A servo motor turns a robot's waist through this pinion. With the motor's mounting face as zero, the hollow motor shaft is 40 mm outside and ends 14 mm below; its 22 mm bore has a keyway for a 6 × 6 × 32 mm key, and an M8 thread for a draw bolt starts 34 mm above zero. The pinion meshes with a 130-tooth gear of module 2.5, 20° pressure angle, 217.5 mm away, whose teeth lie 55 to 80 mm below zero. Motor and pinion go in together through a 130 mm opening. Peak torque is 75 N m in both directions at up to 3,700 rpm, in gear oil. A reduction of 57 follows, so a little tooth play is harmless. Plan for 1,000 a year.

The centre distance settles the teeth: 2 × 217.5 / 2.5 − 130 = 44. The tip is then 115 mm, which passes the 130 mm opening. The teeth are 27 mm wide, 1 mm past the gear on each side, so axial tolerance costs no contact.

I turn it from 16MnCr5, hob the teeth with stock for grinding, case-harden them to 60 HRC, then grind the shank and the flanks. The reduction of 57 forgives play, but not speed: at 3,700 rpm the 110 mm pitch circle runs at π × 0.110 × 3,700 / 60 = 21 m/s, where teeth left warped by hardening would howl and hammer the gear. So the flanks are ground to ISO 1328 class 6.

Peak torque makes 75 / 0.055 = 1.36 kN at the teeth, or 1.45 kN along the flank's normal. It acts 53.5 mm beyond the motor shaft's end. If the 22 mm shank took all of that bending, it would see about 76 MPa. A 38 mm neck stops against the shaft's end.

An M8 bolt, sunk in a 14 mm bore from the toothed end, draws the shank home; the key carries the torque.

The part in build123d (millimetres):

```python
"""Waist pinion."""

import math
from collections import namedtuple
from build123d import *

WRIST_DROP = 247
SEAT = 0.02  # m6: under a bearing, and where a key, nut or lock screw holds as well
WAIST_SEAT = 225
CHEEK_OUT = 265
WAIST_MOTOR_SEAT = 465
OUTPUT_Y = 165
COVER_HIGH = 70
WRIST_MOTOR_SEAT = -95
FLANGE_THICK = 35
Key = namedtuple("Key", "long wide shaft hub")  # DIN 6885 A, with the depths of its two keyways
Motor = namedtuple("Motor", "square length pilot circle screw shaft shank key bolt bolt_long seal")
MAIN_MOTOR, WRIST_MOTOR = Motor(170, 240, 130, 200, 12, 40, 22, Key(32, 6, 3.5, 2.8), 8, 100, 55), Motor(115, 215, 95, 136, 8, 25, 14, Key(20, 5, 3, 2.3), 5, 50, 40)
Reducer = namedtuple("Reducer", "body length flange seat top case_circle case_screws screw output carrier_circle hollow module sun planet pins wide")
SHOULDER_REDUCER = Reducer(330, 102, 372, 85, 110, 352, 24, 12, 270, 210, 0, 2, 18, 54, 56, 18)
WRIST_REDUCER = Reducer(150, 62, 190, 22, 40, 170, 12, 8, 120, 76, 0, 1.25, 18, 36, 40, 12)
CENTRE_MODULE = 2.5
WAIST_PINION_TEETH = 44
CENTRE_GEAR_AT = 160
CENTRE_GEAR_WIDE = 25
BACKLASH = 0.12
COARSE = {3: 0.5, 4: 0.7, 5: 0.8, 6: 1, 8: 1.25, 10: 1.5, 12: 1.75, 16: 2, 20: 2.5, 24: 3}  # ISO 261
FLIP = Rot(180, 0, 0)
CUT = Mode.SUBTRACT
Cut = namedtuple("Cut", "kind places size depth inner reach pitch lead", defaults=(0, 0, 0, 0.8))


def polar(radius, degrees, centre=(0, 0)):
    return centre[0] + radius * math.cos(math.radians(degrees)), centre[1] + radius * math.sin(math.radians(degrees))


def facing(point, way, x=None):
    return Plane(point, x_dir=x, z_dir=way).location


def lift(z):
    return Pos(0, 0, z)


def tap_drill_depth(cut):
    return cut.depth + 2 * (cut.pitch or COARSE[cut.size])


def turned(outside, bore=()):
    """A solid of revolution about z from rows of (diameter, z), both with z rising."""
    low, high = outside[0][1], outside[-1][1]
    inner = [(d / 2, z) for d, z in bore]
    if not bore or bore[0][1] > low:
        inner = [(0, low), *([(0, bore[0][1])] if bore and bore[0][0] else []), *inner]
    if not bore or bore[-1][1] < high:
        inner = [*inner, *([(0, bore[-1][1])] if bore and bore[-1][0] else []), (0, high)]
    with BuildPart() as body:
        with BuildSketch(Plane.XZ):
            Polygon(*[(d / 2, z) for d, z in outside], *inner[::-1], align=None)
        revolve(axis=Axis.Z)
    return body.part


def drill_point(d):
    return d / 2 * math.tan(math.radians(20))


def machine(cuts):
    """Takes a machining table out of the piece that is being built."""
    tools = []
    for cut in cuts:
        d, deep = cut.size, cut.depth
        if cut.kind in ("pad", "slot"):
            with BuildSketch() as pad:
                RectangleRounded(*d, cut.inner - 0.01)
            tool = Solid.extrude(pad.face(), (0, 0, deep + 1))
        elif cut.kind == "face":
            tool = turned([(d, 0), (d, deep + 1)])
        elif cut.kind == "groove":
            tool = tube(d + cut.inner, d - cut.inner, -deep, 1)
        elif cut.kind == "undercut":
            tool = tube(d, 0, -deep, cut.inner - deep)
        elif cut.kind == "lead":
            tool = turned([(d - 2, -deep - 1), (d + 2 * deep, 0)])
        elif cut.kind == "rim":
            tool = turned([(d + 2, -deep - 0.5), (d + 2, 1)], [(d + 1, -deep - 0.5), (d - 2 * deep - 2, 1)])
        elif cut.kind == "bore" and cut.lead:
            tool = turned([(d, -deep), (d, -cut.lead), (d + 2 * cut.lead, 0)])
        elif cut.kind in ("bore", "recess", "ream"):
            tool = turned([(d, -deep), (d, 1)])
        elif cut.kind == "drill":
            tool = turned([(0.02, -deep - drill_point(d)), (d, -deep), (d, 2)])
        else:
            core, end = d - (cut.pitch or COARSE[d]), tap_drill_depth(cut)
            tool = turned([(0.02, -end - drill_point(core)), (core, -end), (core, -deep), (d, -deep), (d, 2)])
        tools += [tool.moved(place) for place in cut.places]
    if tools:
        add(tools, mode=CUT)


def toothed(module, teeth, low, high):
    """An involute spur gear, 20 degrees, with a tooth on x."""
    pitch, pressure = module * teeth / 2, math.radians(20)
    base, root, tip = pitch * math.cos(pressure), pitch - 1.25 * module, pitch + module
    involute = lambda r: math.tan(math.acos(base / r)) - math.acos(base / r)
    half = lambda r: math.degrees((math.pi * module / 2 - BACKLASH) / 2 / pitch + involute(pitch) - involute(max(r, base)))
    start, edges = max(root, base), []
    for k in range(teeth):
        at = lambda r, way, step=0: Vector(polar(r, 360 * (k + step) / teeth + way * half(r)))
        for way in (-1, 1):
            edges.append(Edge.make_three_point_arc(at(start, way), at((start + tip) / 2, way), at(tip, way)))
            edges += [Edge.make_line(at(root, way), at(start, way))] if start > root else []
        edges += [Edge.make_line(at(tip, -1), at(tip, 1)), Edge.make_line(at(root, 1), at(root, -1, 1))]
    return Solid.extrude(Face(Wire(edges)).moved(lift(low)), (0, 0, high - low))


def tube(outer, inner, low, high):
    return turned([(outer, low), (outer, high)], [(inner, low), (inner, high)] if inner else ())


CAP_HEADS = {3: (5.5, 2.5), 4: (7, 3), 5: (8.5, 4), 6: (10, 5), 8: (13, 6), 10: (16, 8), 12: (18, 10), 16: (24, 14)}  # ISO 4762: head, key


def rotor_cuts(m):
    return [Cut("tap", [lift(2 * m.shank - 10) * FLIP], m.bolt, 2 * m.bolt + 2)]


def draw_bolt_seat(m):
    return rotor_cuts(m)[0].places[0] * lift(m.bolt_long - 2 * m.bolt)


def pinion_rows(m, module, teeth, low, high):
    """Up from the teeth: a neck that stops on the motor's shaft, and the keyed shank that a bolt draws into it."""
    tip, neck, end = module * (teeth + 2), min(module * (teeth - 2.5) - 1, m.shaft - 2), 2 * m.shank - 14
    return [(tip, low), (tip, high), (neck, high), (neck, -14), (m.shank + SEAT, -14), (m.shank + SEAT, end - 2), (m.shank - 1.5, end)]


def pinion_bore(m, low):
    head, hole, seat = math.ceil(CAP_HEADS[m.bolt][0]) + 1, m.bolt + 0.5, draw_bolt_seat(m).position.Z
    return [(head, low), (head, seat), (hole, seat), (hole, 2 * m.shank - 14)]


def sun_pinion(m, r, motor_seat):
    low = r.length + 4 - motor_seat
    return m, r.module, r.sun, low, low + r.wide + 2


SHOULDER_MOTOR_SEAT = CHEEK_OUT + COVER_HIGH - OUTPUT_Y
PINIONS = {
    "waist": (MAIN_MOTOR, CENTRE_MODULE, WAIST_PINION_TEETH, WAIST_SEAT + CENTRE_GEAR_AT - WAIST_MOTOR_SEAT - 1, WAIST_SEAT + CENTRE_GEAR_AT + CENTRE_GEAR_WIDE - WAIST_MOTOR_SEAT + 1),
    "shoulder": sun_pinion(MAIN_MOTOR, SHOULDER_REDUCER, SHOULDER_MOTOR_SEAT),
    "wrist": sun_pinion(WRIST_MOTOR, WRIST_REDUCER, WRIST_MOTOR_SEAT + WRIST_DROP - FLANGE_THICK),
}


def keyway(m):
    floor = facing((m.shank / 2 - m.key.shaft, 0, m.shank - 14), (1, 0, 0), (0, 0, 1))
    return Cut("slot", [floor], (m.key.long, m.key.wide), m.key.shaft, m.key.wide / 2, 12)


def make_pinion(m, module, teeth, low, high):
    # the flanks are hobbed, hardened and then ground
    with BuildPart() as pinion:
        add(turned(pinion_rows(m, module, teeth, low, high)[2:]))
        add(toothed(module, teeth, low, high))
        add(turned(pinion_bore(m, low)), mode=CUT)
        machine([keyway(m)])
    return pinion.part


result = make_pinion(*PINIONS['waist'])
```
